Base panel of a small indoor rover; everything stands on it. One a year.

Datum: x 0 at the centre, left positive; y 0 at the front wall's outer face; z 0 at the underside.
- Walls enclose x ±111, y 9 to 257. Their 2x20 screws enter at z 4.5: front x -104, 0, 104; rear x -104, -15, 48; left y 30, 90, 150; right also 235.
- Two 38 mm motors lie across it, axis y 30, z 28, held by 4.8 x 1.3 ties at x ±30, ±53.
- M3x10 pan screws from below: x -66, -1 at y 69, 134, 183; x -32.5, 24.5 at y 194, 251; (36.5, 238.5); (60.5, 250.5).
- 2.9x9.5 screws from above, through 3.6 mm: x 45.5, 84.5 at y 65.5, 110.5; x 21.5, 60.5 at y 124.5, 169.5; (48, 207).
- 2x20 screws from below: (±34.75, 55.5), (±94.75, 55.5), (0, 26), (0, 42).
- 15 mm post at (-79.5, 101), 3x25 screw.
- Battery 43 x 97, left rear corner, mustn't slide.
- Nothing below z 0.

The motors' radius and axis height put the top face at z 9, so the panel is 9 mm plywood. It takes wood screws anywhere, and a router cuts a single one without tooling.

Nothing may hang below, so the underside is routed as well. The ties pass through slots and lie in grooves 1.6 mm deep, which hides their 1.3 mm. The M3 pan heads sit in 4 mm counterbores, with 5 mm of wood left to clamp. The wood screws from below are countersunk.

The battery stands in a pocket 5 mm deep with 0.8 mm of play on each side. The two walls close its other sides. Only 4 mm of wood remains there, and none of the walls' screws enters that part of the edge.

The post stands in a socket 15.4 mm wide and 3 mm deep, which leaves 6 mm under it for the screw. Pilots for the board screws are 6.4 mm deep and stay blind.

The model, in CadQuery:

```python
"""Floor."""

import cadquery as cq

PLY = 9
WIDTH = 240
LENGTH = 266
AXLE_Y = 30
INNER_X, INNER_Y = WIDTH / 2 - PLY, LENGTH - PLY
BULKHEAD_Y, WIRE_GAP = 51, 37
BULKHEAD_L = INNER_X - WIRE_GAP / 2
DIVIDER_L = BULKHEAD_Y - PLY
FRONT_SCREWS_X = (-104, 0, 104)
REAR_SCREWS_X = (-104, -15, 48)
SIDE_SCREWS_Y = {1: (30, 90, 150), -1: (30, 90, 150, 235)}  # none under the battery
BULKHEAD_PILOTS, DIVIDER_PILOTS = (-30, 30), (-4, 12)  # screws from below
BULKHEAD_X, DIVIDER_Y = WIRE_GAP / 2 + BULKHEAD_L / 2, PLY + DIVIDER_L / 2
TIES_X = (30, 53)  # one round the can, one round the sleeve
TIE_SPAN, TIE_SLOT, TIE_SLOT_R = 22, (9, 4.5), 2  # slots in the floor
TIE_GROOVE_W, TIE_GROOVE_H = 6, 1.6  # the ties lie sunk in the floor's underside
WOOD_2, WOOD_3 = (2.2, 4.2, 1.4), (3.2, 6.2, 2.0)
WALL_SCREW_L = 20
MODULE_SCREW_L = 9.5
PILOT_29 = 2.0
PILOT_SPARE = 0.5
M3_CLEAR = 3.4
M3_BORE_D = 6.5
M3_BORE_H = 4
POST_PLAY = 0.4
LEAD_IN = 0.5
POST_D, POST_SINK = 15, 3
CUP_X = -79.5
CUP_Y = 101
PCB = 1.6
SPACER_L = 2
MAIN_X = -33.5
MAIN_Y = 126
MAIN_HOLES = [(x, y) for x in (-32.5, 32.5) for y in (-57, 8, 57)]
JACK_X = 48.5
JACK_Y = 244.5
JACK_HOLES = ((-12, -6), (12, 6))
DRIVERS = ((65, 88), (41, 147))
DRIVER_HOLES = (39, 45)
CHARGER_X = -4
CHARGER_Y = 222.5
CHARGER_HOLES = 57
BATTERY, BATTERY_R, BATTERY_PLAY, BATTERY_SINK = (43, 97, 52), 3, 0.8, 5
HOLDER_X = 58
HOLDER_Y = 207
HOLDER_SCREW_X = -10
POCKET = (BATTERY[0] + 2 * BATTERY_PLAY, BATTERY[1] + 2 * BATTERY_PLAY)
STANDOFFS = [(MAIN_X + x, MAIN_Y + y) for x, y in MAIN_HOLES]
STANDOFFS += [(CHARGER_X + i * CHARGER_HOLES / 2, CHARGER_Y + j * CHARGER_HOLES / 2) for i in (-1, 1) for j in (-1, 1)]
TALL_STANDOFFS = [(JACK_X + x, JACK_Y + y) for x, y in JACK_HOLES]
DRIVER_SCREWS = [(x + i * DRIVER_HOLES[0] / 2, y + j * DRIVER_HOLES[1] / 2) for x, y in DRIVERS for i in (-1, 1) for j in (-1, 1)]
HOLDER_SCREW = (HOLDER_X + HOLDER_SCREW_X, HOLDER_Y)
PARTITION_SCREWS = [(s * BULKHEAD_X + x, BULKHEAD_Y + PLY / 2) for s in (1, -1) for x in BULKHEAD_PILOTS]
PARTITION_SCREWS += [(0, DIVIDER_Y + y) for y in DIVIDER_PILOTS]
TIES = [(s * x, AXLE_Y) for s in (1, -1) for x in TIES_X]
TIE_SLOTS = [(x, y + i * (TIE_SPAN + TIE_SLOT[1]) / 2) for x, y in TIES for i in (-1, 1)]
WALL_PILOT_L = WALL_SCREW_L - PLY + PILOT_SPARE
MODULE_PILOT_L = MODULE_SCREW_L - SPACER_L - PCB + PILOT_SPARE

# workplanes that face out of the floor
TOP = cq.Workplane("XY", origin=(0, 0, PLY))
UNDERSIDE = cq.Workplane("YX")  # takes (y, x)
FRONT = cq.Workplane("XZ", origin=(0, PLY, PLY / 2))
REAR = cq.Workplane("ZX", origin=(0, INNER_Y, PLY / 2))
SIDES = {s: cq.Workplane(name, origin=(s * INNER_X, 0, PLY / 2)) for s, name in ((1, "YZ"), (-1, "ZY"))}

socket = (POST_D + POST_PLAY) / 2

tie_slots = cq.Workplane("XY").pushPoints(TIE_SLOTS).rect(*TIE_SLOT).extrude(PLY).edges("|Z").fillet(TIE_SLOT_R)
tie_grooves = (
    cq.Workplane("XY")
    .pushPoints(TIES)
    .box(TIE_GROOVE_W, TIE_SPAN + TIE_SLOT[1], TIE_GROOVE_H, centered=(True, True, False))
)
# the battery's pocket, open to the two walls
pocket = (
    cq.Workplane("XY", origin=(INNER_X, INNER_Y, PLY - BATTERY_SINK))
    .rect(2 * POCKET[0], 2 * POCKET[1])
    .extrude(BATTERY_SINK)
    .edges("|Z")
    .fillet(BATTERY_R + BATTERY_PLAY)
)
cup_socket = cq.Workplane("XY", origin=(CUP_X, CUP_Y, PLY - POST_SINK)).circle(socket).extrude(POST_SINK)
cup_lead_in = cq.Solid.makeCone(socket, socket + LEAD_IN, LEAD_IN, pnt=cq.Vector(CUP_X, CUP_Y, PLY - LEAD_IN))

floor = (
    cq.Workplane("XY", origin=(0, LENGTH / 2, 0))
    .rect(2 * INNER_X, LENGTH - 2 * PLY)
    .extrude(PLY)
    .cut(tie_slots)
    .cut(pocket)
    .cut(tie_grooves)
    .cut(cup_socket)
    .cut(cup_lead_in)
)

floor = (
    floor.copyWorkplane(UNDERSIDE)
    .pushPoints([(CUP_Y, CUP_X)])
    .cskHole(WOOD_3[0], WOOD_3[1], 90)
    .pushPoints([(y, x) for x, y in PARTITION_SCREWS])
    .cskHole(WOOD_2[0], WOOD_2[1], 90)
    .pushPoints([(y, x) for x, y in STANDOFFS + TALL_STANDOFFS])
    .cboreHole(M3_CLEAR, M3_BORE_D, M3_BORE_H)
)
floor = floor.copyWorkplane(TOP).pushPoints([*DRIVER_SCREWS, HOLDER_SCREW]).hole(PILOT_29, MODULE_PILOT_L)

# pilots in the floor's edges
floor = floor.copyWorkplane(FRONT).pushPoints([(x, 0) for x in FRONT_SCREWS_X]).hole(WOOD_2[2], WALL_PILOT_L)
floor = floor.copyWorkplane(REAR).pushPoints([(0, x) for x in REAR_SCREWS_X]).hole(WOOD_2[2], WALL_PILOT_L)
for s, ys in SIDE_SCREWS_Y.items():
    points = [(y, 0) if s > 0 else (0, y) for y in ys]
    floor = floor.copyWorkplane(SIDES[s]).pushPoints(points).hole(WOOD_2[2], WALL_PILOT_L)

result = floor
```
